A small transformer on a circuit board needs a body that carries its windings, its solder pins and two ferrite E cores, whose middle legs are 7.25 x 7.2 and whose joint window is 17.9 long and 17.9 across. With the datum on the board under the cores' middle, the legs' axis lies 11.5 up, and the cores reach 12.55 to each end along it. Pins of 0.8 enter the board in two rows across that axis: live ones 10.16 to one side, at -10.16, 0, 7.62 and 10.16, and safe ones 17.78 to the other, at -10.16 and 0. The cores count as live, so bare metal of the safe pins must keep 8 from them through air and over surfaces; windings and tapes build up 3.4, and 20,000 are needed a year.

The pins are soldered while they sit in the plastic, so it is PBT with glass, which holds its shape in that heat. They are placed in the mould and the body is moulded round them.

A square tube with a 7.6 bore and 1 mm walls slides over the legs. Its flanges are 17.2 square, 0.8 thick and 17.2 apart overall, which leaves 15.6 for winding. Flanges of 1 would make it 17.6, which fits the nominal window but not every core: those of this size, E 25/13/7, may have windows only 8.7 deep, 17.4 for the pair, and the flanges would then hold the cores 0.2 apart, which lowers the inductance. At 17.2 even these cores close, with 0.2 to spare. The windings end 8.15 from the axis, inside the flanges' 8.6.

Under each flange a rail holds a row of pins, 2 mm above the board on small feet, so that the wires can be wrapped round the pins beneath it. On the safe side the rail runs on to 19.9 from the middle. It shields the bare pins from the core above them: the shortest way round its edges is about 10 mm.

The part in FreeCAD (millimetres):

```python
"""Flyback former."""

from math import radians, tan
import FreeCAD as App
import Part
from FreeCAD import Vector

SIDES = (-1, 1)
DRAFT = 0.6
ROOT_R = 0.5
FINE_R = 0.4
FLYBACK_Z = 11.5
FORMER_BORE, FORMER_T, FORMER_L, FORMER_FLANGE, FORMER_FLANGE_T = 7.6, 1, 17.2, 17.2, 0.8  # the shallowest pair of cores leaves 17.4 for the length
RAIL_SIZE, RAIL_Z, FORMER_PIN, FORMER_PIN_TOP, FORMER_PITCH = (25, 4.2, 2.4), 2, 0.8, 3.6, 2.54
LIVE_ROW, SAFE_ROW = -4, 7  # in pitches; the core counts as live, and a long rail keeps the secondary's bare ends 10 from it
WINDINGS = {  # turns, wire, row of pins, and for each end its layer, where it leaves this, and the place of its pin in the row
    "Primary": (112, 0.2, LIVE_ROW, ((0, -3.5, -4), (1, -1, 0))),
    "Auxiliary": (12, 0.315, LIVE_ROW, ((2, 2.6, 3), (2, 3.6, 4))),
    "Secondary": (19, 0.75, SAFE_ROW, ((3, -3.5, -4), (3, 0, 0)))}
FORMER_PINS = [(k * FORMER_PITCH, row * FORMER_PITCH) for *_, row, ends in WINDINGS.values() for *_, k in ends]


def lean(length, angle):
    return length * tan(radians(angle))


def half_flange(side):
    """Half of the flange at +Y, which narrows by the draft from the axis of the tube up (1) or down (-1)."""
    w, t = FORMER_FLANGE / 2, FORMER_FLANGE_T / 2
    d = lean(w, DRAFT)
    wedge = Part.makeWedge(-w, 0, -t, -t + d, -w + d, w, w, t, t - d, w - d)
    wedge = wedge.rotated(Vector(0, 0, 0), Vector(1, 0, 0), side * 90)
    return wedge.translated(Vector(0, end - t, FLYBACK_Z))


def around_leg(size, r, length):
    """A square bar along the axis of the tube, from Y = 0, with its long edges rounded by r."""
    bar = Part.makeBox(size, length, size, Vector(-size / 2, 0, FLYBACK_Z - size / 2))
    return bar.makeFillet(r, [e for e in bar.Edges if e.BoundBox.YLength > length / 2])


def rail(y0, y1):
    """A rail with a lip down each end, from y0 to y1."""
    length = y1 - y0
    body = Part.makeBox(rail_l, length, deck, Vector(-rail_l / 2, y0, 0))
    gap = Part.makeBox(rail_l - 2 * FORMER_T, length, RAIL_Z, Vector(FORMER_T - rail_l / 2, y0, 0))
    roots = [e for e in gap.Edges if e.CenterOfMass.z > RAIL_Z - 0.01 and e.BoundBox.YLength > length / 2]
    return body.cut(gap.makeFillet(ROOT_R, roots))


end, (rail_l, rail_w, rail_h) = FORMER_L / 2, RAIL_SIZE
near, far = (abs(row) * FORMER_PITCH for row in (LIVE_ROW, SAFE_ROW))
deck, tip = RAIL_Z + rail_h, far + rail_w

# One end: flange, tube and rail
lower, upper = (half_flange(s) for s in SIDES)
former = lower.fuse(upper).removeSplitter()
tube = FORMER_BORE + 2 * FORMER_T
former = former.fuse(around_leg(tube, FORMER_T, end - FORMER_FLANGE_T / 2)).removeSplitter()

# The root of the tube, on the inner face of the flange
reach = tube / 2 + 0.1
root = [e for e in former.Edges
        if abs(e.CenterOfMass.y - (end - FORMER_FLANGE_T)) < 0.1
        and abs(e.CenterOfMass.x) < reach
        and abs(e.CenterOfMass.z - FLYBACK_Z) < reach]
former = former.makeFillet(FINE_R, root)

former = former.fuse(rail(near - rail_w / 2, near + rail_w / 2)).removeSplitter()

# The root of the flange, on top of the rail
root = [e for e in former.Edges
        if abs(e.CenterOfMass.x) < 0.01
        and abs(e.CenterOfMass.z - deck) < 0.01
        and e.CenterOfMass.y < near]
former = former.makeFillet(ROOT_R, root)

former = former.cut(around_leg(FORMER_BORE, ROOT_R, end))

# Both ends, and the long rail
former = former.fuse(former.mirror(Vector(0, 0, 0), Vector(0, 1, 0))).removeSplitter()
former = former.fuse(rail(near, far + rail_w / 2)).removeSplitter()

# The top of the long rail slopes by the draft
x = -rail_l / 2
slope = Part.Face(Part.makePolygon([
    Vector(x, near, deck),
    Vector(x, tip, deck),
    Vector(x, tip, deck - lean(tip - near, DRAFT)),
    Vector(x, near, deck)]))
former = former.cut(slope.extrude(Vector(rail_l, 0, 0)))

for x, y in FORMER_PINS:  # the pins are moulded in
    former = former.cut(Part.makeCylinder(FORMER_PIN / 2, FORMER_PIN_TOP - RAIL_Z, Vector(x, y, RAIL_Z)))

result = former.removeSplitter()
Part.show(result)
```
